- Closes the gap between a hammer drill's body and its sprung rear handle, round the handle's spring, against dust and fingers.
- Datum: the body's rear face, with the spring's axis square to it.
- Body: oval spigot 71 × 34.5 mm, 4 mm long.
- Handle: oval spigot 65 × 33 mm, 4 mm long, on a face 37 mm behind the body's.
- The spigots' centres lie 0.75 mm and 1 mm below the spring's axis.
- Spring: 24 mm in diameter, over the full length.
- The handle rocks 2.65° about a pivot 184 mm below the spring, so the gap closes by 7.6 mm at its bottom and 9.4 mm at its top, at full travel.
- It should add little to the handle's spring force.
- Concrete dust, some grease. 20,000 a year.

The sleeve must shorten by up to 9.4 mm in 37 without pushing back much, so I fold it and make it of NBR rubber, which stands grease.

Three folds at 8 mm pitch share the movement among six flanks. Each gives up about 1.6 of its 4 mm length at the top, where the gap closes most. The folds go inward, so the outside stays within the line of its ends. They are 2.5 mm deep and their wall is 1 mm, which leaves just under 2.3 mm above the spring at the tightest fold. The folds deepen by just over 1.5 mm at the top as they close, so about 0.7 mm should remain. Folds 3.5 mm deep with a 2 mm wall would have only 0.3 mm there and deepen by about 1.2 mm, so they would rub on the spring long before full travel and might wear through. The room left at full travel is still to be tested.

The plain ends are 6.5 mm long and sit on the 4 mm spigots. Their wall is 2 mm there, to fit the spigots, and thins to 1 mm before the folds begin, so that the outer flanks bend as easily as the rest. The outline tapers from 75 × 38.5 to 69 × 37 mm to follow both.

It is pressed between two mould halves round a core. Rubber stretches enough to be stripped off that core in spite of the folds.

The part in CadQuery (millimetres):

```python
"""Bellows. X runs back and Z up; the body's rear face is at X = 379, the spring's axis at Y = 0, Z = 25."""

import math
import cadquery as cq

DRAFT = 0.01  # least slope along a pull
BELLOWS_X, BELLOWS_END, FOLDS, FOLD_PITCH, FOLD_DEPTH = 379, 416, 3, 8, 2.5
END_WALL, FOLD_WALL, SEAT = 2, 1, 4.5  # walls over the spigots and at the folds; length of the thick wall at each end
BELLOWS = [(BELLOWS_X, 5, 24.5, 43.5, 37.5, .72, .7), (BELLOWS_END, 5.5, 24.5, 42.5, 34.5, .76, .72)]


def section(row):
    """One row as four arcs, which lean a little from each parting line."""
    s, front, mid, rear, half, *fullness = row
    p = lambda a, y: cq.Vector(s, y, a)
    edges = []
    for tip, k, y in ((front, fullness[0], -half), (rear, fullness[1], -half), (rear, fullness[1], half), (front, fullness[0], half)):
        reach = k * (tip - mid)
        lean = math.copysign(min(1.5 * DRAFT * abs(reach), 0.1 * half), y)
        edges.append(cq.Edge.makeBezier([p(tip, 0), p(tip - math.copysign(2 * DRAFT * k * half, reach), k * y), p(mid + reach, y - lean), p(mid, y)]))
    return cq.Wire.assembleEdges(edges)


def smaller(row, by):
    return (row[0], row[1] + by, row[2], row[3] - by, row[4] - by, *row[5:])


def tunnel(rows, wall=0):
    """A body along X through rows: station, bottom, widest height, top, half width, fullness below and above."""
    return cq.Workplane(obj=cq.Solid.makeLoft([section(smaller(r, wall)) for r in rows], True))


def bellows_row(x, less=0):
    t = (x - BELLOWS_X) / (BELLOWS_END - BELLOWS_X)
    return smaller([a + t * (b - a) for a, b in zip(*BELLOWS)], less)


def bellows_rows(end=0, fold=0):
    """The rows of the outside or, given the walls at ends and folds, of the room within."""
    first = (BELLOWS_X + BELLOWS_END - FOLDS * FOLD_PITCH) / 2
    return [bellows_row(BELLOWS_X, end), bellows_row(BELLOWS_X + SEAT, end), *(bellows_row(first + k * FOLD_PITCH / 2, FOLD_DEPTH * (k % 2) + fold) for k in range(2 * FOLDS + 1)),
            bellows_row(BELLOWS_END - SEAT, end), bellows_row(BELLOWS_END, end)]


result = tunnel(bellows_rows()).cut(tunnel(bellows_rows(END_WALL, FOLD_WALL)))
```
